In a robotic mower each cutting disc hangs from the shaft of its own motor. The part asked for joins the two. Heights are measured down from the shaft's shoulder.

- Shaft: 8 mm across with one flat 3 mm from its axis, below a 12 mm shoulder. It ends 11.7 mm down, with an M4 thread in its end for a screw and a 12 mm washer.
- Disc: plastic, 3 mm thick, top face 9 mm down, centre hole 16.2 mm. Three M4 × 8 screws come from below on a 28 mm circle.
- The motor's screw heads reach 2.2 mm down, outside a radius of 24 mm.
- Torque: 0.6 N·m steady, 1.2 N·m at peak, in both directions, since the motor also brakes.
- Speed 2,800 rpm. A lost blade leaves 19 N of unbalance.
- Wet grass and sap; it is never painted or greased.
- 80,000 a year.

The flatted bore would need broaching in a turned part. Pressing forms it directly, and 80,000 a year pay for the tool. Sintered stainless steel needs no coating against sap.

The hub is 12 mm long, so its lower end stands 0.3 mm below the shaft's and the washer clamps hub against shoulder. The bore has 0.06 mm of play. At 1.2 N·m the flat sees about 680 N on one half, 2.65 × 11.7 mm, which gives about 44 MPa at its edge.

A flange 38 mm across and 6 mm thick backs the disc round its screws. It stays 5 mm inside the motor's screw heads. The M4 screws bite 5 mm into it; at peak torque each takes 1.2 / 0.014 / 3 = 29 N.

Below the flange a 16 mm boss centres the disc, and a like one above reaches the shoulder. The three holes are drilled and tapped afterwards, since threads can't be pressed.

The part in build123d (millimetres):

```python
"""Disc hub. z points up; the shaft's shoulder is at z = 93, and the disc's top face at z = 84."""

import math
from build123d import *

WALL = 3.0
DISC_HUB_Z = 84
DISC_PCD = 28
UP = (0, 0, 1)
CUT = Mode.SUBTRACT


def tan(degrees):
    return math.tan(math.radians(degrees))


def ring_of(radius, count, start=0):
    return [(radius * math.cos(a), radius * math.sin(a)) for a in (math.radians(start + 360 * k / count) for k in range(count))]


def pin(at, d, length, way=UP, draft=0.0):
    """A boss or hole from a point, narrowing by the draft."""
    plane = Plane(at, z_dir=way)
    return Solid.make_cone(d / 2, d / 2 - length * tan(draft), length, plane) if draft else Solid.make_cylinder(d / 2, length, plane)


def turned(profile):
    """A solid of revolution about z from its (radius, z) outline."""
    with BuildPart() as body:
        with BuildSketch(Plane.XZ):
            Polygon(*(profile if Face(Wire.make_polygon(profile)).normal_at().Z > 0 else profile[::-1]), align=None)
        revolve(axis=Axis.Z)
    return body.part


def d_shape(d, flat, z0, z1):
    """A shaft or bore with one flat toward +x."""
    with BuildPart() as body:
        with BuildSketch(Plane.XY.offset(z0)):
            Circle(d / 2)
            with Locations((flat + d / 2, 0)):
                Rectangle(d, d, mode=CUT)
        extrude(amount=z1 - z0)
    return body.part


def disc_hub_blank():
    z = DISC_HUB_Z
    with BuildPart() as hub:
        add(turned([(0, z - WALL), (7.5, z - WALL), (8, z - WALL + 0.5), (8, z), (19, z), (19, z + 6), (8, z + 6), (8, z + 9), (0, z + 9)]))
        add(d_shape(8.06, 3.03, z - WALL, z + 9), mode=CUT)
    return hub.part


with BuildPart() as hub:
    add(disc_hub_blank())
    add([pin((x, y, DISC_HUB_Z), 4, 6) for x, y in ring_of(DISC_PCD / 2, 3)], mode=CUT)

result = hub.part
```
